We need the lower plate that clamps a quadcopter's four arms against its main plate and also carries a 450 g payload. Datum: plate centre, x fore and aft.

- Arms lie on top, each at 55° to x. Their M3 bolts come up from below at (±24.5, ±5.7) and (±34.8, ±20.5) mm.
- The payload's bracket is drawn up against the underside by four M3 screws at (±7, ±21). Nobody can hold a nut above once the frame is closed.
- Four M3 screws of the electronics, with 5.7 mm heads, sit above this plate at (±15.25, ±15.25). They must come out from below.

Thrust of 30 N lifts each arm 201 mm from its root, so its inner end presses down with about 290 N at the inner bolt. Allow 10 g on the payload in a hard landing; its centre of mass lies about 60 mm ahead of the plate's centre. Outdoor use, 600 a year.

The 290 N from each arm arrives right at an inner bolt, so it passes straight into that bolt and bends the plate little. The payload adds 0.45 x 98 = 44 N, 60 mm ahead of the centre. Taken by the two screw rows alone, 14 mm apart, that lever gives 44 x 60 / 14 = 189 N: the front pair pulls down with 22 + 189 = 211 N, and at the rear pair the bracket pushes up with 189 - 22 = 167 N. Between the outer arm bolts, 69.6 mm apart, this bends the plate with about 1,670 N mm. Across the front pair some 35 mm of metal is left, so the section is 35 x 2.5² / 6 = 36 mm³ and the stress about 46 MPa, where 6061-T6 yields at about 240. A 2.5 mm plate is enough.

I choose 6061-T6 because press nuts must bite into it. Four 4.2 mm holes at (±7, ±21) take them. Their flanges lie on the upper face, so the payload pulls them tighter into the plate.

The eight arm bolts get 3.4 mm clearance holes. Four 6 mm holes let the electronics' 5.7 mm screw heads pass, and a 16 mm hole in the middle saves weight.

The outline follows the bolts: about 84 x 54 mm, with both ends drawn in at the centre line, where nothing is fastened. It is routed from plate, so every corner is rounded, then tumbled and anodised against weather.

The model, in CadQuery:

```python
"""Clamp plate."""

import math
import cadquery as cq

MOTOR_X, MOTOR_Y, ARM_ANGLE = 136, 165, 55
PLATE_T = 2.5
ARM_COS, ARM_SIN = math.cos(math.radians(ARM_ANGLE)), math.sin(math.radians(ARM_ANGLE))
ARM_L = MOTOR_Y / ARM_SIN
ROOT_X = MOTOR_X - ARM_L * ARM_COS
ROOT_BOLTS = (7, 25)  # along the arm
M3_CLEAR = 3.4
PRESS_NUT_HOLE = 4.2
STACK_PITCH = 30.5
BRACKET_BOLT = (7, 21)
QUADRANTS = [(-1, -1), (-1, 1), (1, 1), (1, -1)]


def on_arm(along):
    """A place on an arm, in the frame's x and y."""
    return ROOT_X + along * ARM_COS, along * ARM_SIN


def four(x, y):
    return [(sx * x, sy * y) for sx, sy in QUADRANTS]


def mirrored(half):
    """An outline's corners from those on its +y side."""
    return half + [(x, -y, r) for x, y, r in reversed(half) if y]


def rounded(corners):
    """A sketch through corners (x, y, radius)."""
    points = [(x, y) for x, y, r in corners]
    outline = cq.Sketch().polygon(points + points[:1])
    for x, y, r in corners:
        if r:
            outline = outline.vertices(cq.selectors.NearestToPointSelector((x, y, 0))).fillet(r).reset()
    return outline


INNER_BOLTS, OUTER_BOLTS = (four(*on_arm(s)) for s in ROOT_BOLTS)
STACK = four(STACK_PITCH / 2, STACK_PITCH / 2)

half = [(-35, 0, 12), (-42, 15, 6), (-40, 27.5, 6), (-20, 25.5, 30), (20, 25.5, 30), (40, 27.5, 6), (42, 15, 6), (35, 0, 12)]
plate = (
    cq.Workplane("XY")
    .placeSketch(rounded(mirrored(half)))
    .extrude(PLATE_T)
    .faces(">Z")
    .workplane(origin=(0, 0, 0))
    .pushPoints(INNER_BOLTS + OUTER_BOLTS)
    .hole(M3_CLEAR)
    .pushPoints(four(*BRACKET_BOLT))
    .hole(PRESS_NUT_HOLE)
    .pushPoints(STACK)
    .hole(2 * 3)  # the key reaches the stack screws here
    .pushPoints([(0, 0)])
    .hole(2 * 8)
)

result = plate
```
